- The outer segment of a prosthetic finger, worn under a glove; 60 a year.
- Datum: the middle joint's axis, x across the finger, y toward its back, z along this part.
- The finger's cap puts an 11.1 mm wide lug on the axis, with a 2.98 mm pin through it.
- Two 1 mm links at x = ±6.25 turn this part by a 2.99 mm pin at y = −1.2, z = 5.4.
- It folds from 21° to 117° over the cap, which is 17 mm across. With the finger straight, the cap's shoulder is 10 mm below the joint and its middle 1.5 mm in front.
- A rubber pad, 7.5 mm across and 1.5 mm thick, sits at y = −14.1, z = 38.9. It faces the palm, tipped 15° toward the finger's end, to meet the thumb's.
- The next finger can be as near as 19 mm, centre to centre.
- Worst load: 50 N on the pad, which makes the links pull about 550 N together.

A curved, domed shape with a deep slot suits powder printing, and 60 a year would not repay a mould. PA12 also keeps the end of the finger light.

The root is a fork 18 mm wide with a 13.9 mm gap, which takes the lug and both links with 0.2 mm beside each link. The cheeks are 2.05 mm thick. Under 50 N each passes about 275 N into the link pin, or 275 / (2.05 × 3) = 45 MPa. That is close to what the nylon bears, so this spot must be tested.

Both pins press into holes drilled to 2.9 mm through the two cheeks together, since printed holes would not be true enough.

From the fork the body narrows to 12 mm and curves toward the palm, ending about 44 mm from the joint. A round scoop of 17.6 mm diameter lets the heel fold over the cap at 117°. The dome is cut flat where the pad is glued.

CAD program (CadQuery, mm):

```python
"""Fingertip."""

import math
import cadquery as cq

SHUT = 80
MODULE = 0.6
WHEEL_TEETH = 24
SHIFT = 0.25
WORM_D = 6.5
WHEEL_R = MODULE * WHEEL_TEETH / 2
CENTRES = WHEEL_R + SHIFT * MODULE + WORM_D / 2
CLEAR = 0.3
TUBE_D = 17
CAP_TOP = 29
JOINT = (CENTRES + 1.5, 39)  # y and z of the middle joint from the knuckle's axis, with the finger straight; the part itself has its origin on the joint
FORK_HOLE = 2.9
ANCHOR_R, ANCHOR_ANGLE, CRANK_R, CRANK_ANGLE, LINK_LENGTH = 5.8, 32, 5.5, 102.5, 40  # crossed four-bar, ratio 1.07
LINK_X = 6.25
LINK_THICK = 1
LINK_ROOM = 0.2
FORK = 18
FORK_GAP = 2 * (LINK_X + LINK_ROOM) + LINK_THICK
FORK_ROOM = [(12, -1.5), (4.4, -1.5), (4.4, 2.5, 3), (1.6, 6.3), (0, 9.5, 2), (-1, 13), (-14, 13), (-14, -12), (12, -12)]
FINGERTIP = [(-1, -1, 18.4, 15, 0, 3.2), (9, -1.5, 18.4, 14.5, 3, 3.2), (16, -1.8, 15.4, 13, 6, 3), (23, -3.5, 13.5, 11.5, 17, 3), (30, -7, 13, 10.5, 30, 2.8), (37, -11, 12, 9, 30, 2.5)]
HEEL, TIP_END = 6.5, 6
PAD_D, PAD_THICK = 7.5, 1.5  # rubber pad on a flat of each tip's dome
FINGER_PAD = (45, 3.5, 1)  # tilt toward the end, height and shift of the flat


def polar(r, angle):
    return r * math.cos(math.radians(angle)), r * math.sin(math.radians(angle))


def curl(bend):
    """The angle at which the link holds the middle joint when the knuckle stands at bend."""
    (anchor_y, anchor_z), (joint_y, joint_z) = polar(ANCHOR_R, ANCHOR_ANGLE - bend), JOINT
    span = math.hypot(anchor_y - joint_y, anchor_z - joint_z)
    corner = math.acos((span**2 + CRANK_R**2 - LINK_LENGTH**2) / (2 * span * CRANK_R))
    return math.degrees(math.atan2(anchor_z - joint_z, anchor_y - joint_y) - corner) % 360 - CRANK_ANGLE


def blend(rows, count):
    """Rows at even steps, on curves that pass through the given ones and never overshoot them."""
    steps = [math.dist(a[:4], b[:4]) for a, b in zip(rows, rows[1:])]
    rates = [[(v - u) / h for u, v in zip(a, b)] for a, b, h in zip(rows, rows[1:], steps)]
    slopes = [rates[0], *([2 * p * q / (p + q) if p * q > 0 else 0 for p, q in zip(a, b)] for a, b in zip(rates, rates[1:])), rates[-1]]
    run, out = [sum(steps[:i]) for i in range(len(steps) + 1)], []
    for s in (i * run[-1] / (count - 1) for i in range(count)):
        k = min(sum(r <= s for r in run), len(steps)) - 1
        t, h = (s - run[k]) / steps[k], steps[k]
        out.append([(1 + 2 * t) * (1 - t) ** 2 * a + t * (1 - t) ** 2 * h * p + t * t * (3 - 2 * t) * b + t * t * (t - 1) * h * q
                    for a, b, p, q in zip(rows[k], rows[k + 1], slopes[k], slopes[k + 1])])
    return out


def oval(fullness, count):
    """Points round a unit oval: fullness 2 is a circle, 5 nearly a square."""
    ways = [polar(1, 90 + 360 * k / count) for k in range(count)]
    return [(u / r, v / r) for u, v in ways for r in [(abs(u) ** fullness + abs(v) ** fullness) ** (1 / fullness)]]


def ring(points):
    edge = cq.Edge.makeSpline([cq.Vector(*p) for p in points], periodic=True, parameters=list(range(len(points) + 1)))
    return cq.Wire.assembleEdges([edge])


def tip_body(rows):
    def dome(row, depth):
        z, y, width, thick, lean, fullness = row
        return [(z + along, y - across, width * f, thick * f, lean, 2 + (fullness - 2) * f)
                for f in (0.1, 0.3, 0.5, 0.7, 0.85, 0.95) for along, across in [polar(depth * math.sqrt(1 - f * f), lean)]]

    stations = blend(dome(rows[0], -HEEL) + rows + dome(rows[-1], TIP_END)[::-1], 32)
    return cq.Solid.makeLoft([ring([(u * width / 2, y + across, z + along) for u, v in oval(fullness, 16) for across, along in [polar(v * thick / 2, lean)]])
                              for z, y, width, thick, lean, fullness in stations])


CRANK = polar(CRANK_R, CRANK_ANGLE)


def fork_room():
    room = (
        cq.Workplane("YZ")
        .workplane(offset=-FORK_GAP / 2)
        .polyline([corner[:2] for corner in FORK_ROOM])
        .close()
        .extrude(FORK_GAP)
    )
    for y, z, *radius in FORK_ROOM:
        if radius:
            room = room.edges("|X").edges(cq.selectors.NearestToPointSelector((0, y, z))).fillet(radius[0])
    return room


def folded_cap():
    """The room that the cap takes when the finger is shut."""
    return (
        cq.Workplane("XY")
        .circle(TUBE_D / 2 + CLEAR)
        .extrude(CAP_TOP + 0.5)
        .translate((0, CENTRES - JOINT[0], -JOINT[1]))
        .rotate((0, 0, 0), (1, 0, 0), -curl(SHUT))
    )


def pad_seat(rows):
    """The cut for a pad's seat, out of the tip from its flat."""
    (z, y, _, _, lean, _), (tilt, height, shift) = rows[-1], FINGER_PAD
    return (
        cq.Workplane("XY")
        .circle(PAD_D)
        .extrude(2 * PAD_THICK)
        .translate((0, shift, height))
        .rotate((0, 0, 0), (1, 0, 0), 90 + lean - tilt)
        .translate((0, y, z))
    )


def pinned_tip(rows):
    """A tip with its fork and the seat for its pad, scooped so that it folds clear of the cap."""
    pins = cq.Workplane("YZ").pushPoints([(0, 0), CRANK]).circle(FORK_HOLE / 2).extrude(FORK, both=True)
    return (
        cq.Workplane(obj=tip_body(rows))
        .intersect(cq.Workplane("XY").box(FORK, 100, 100))
        .cut(fork_room())
        .cut(folded_cap())
        .cut(pad_seat(rows))
        .cut(pins)
    )


result = pinned_tip(FINGERTIP)
```
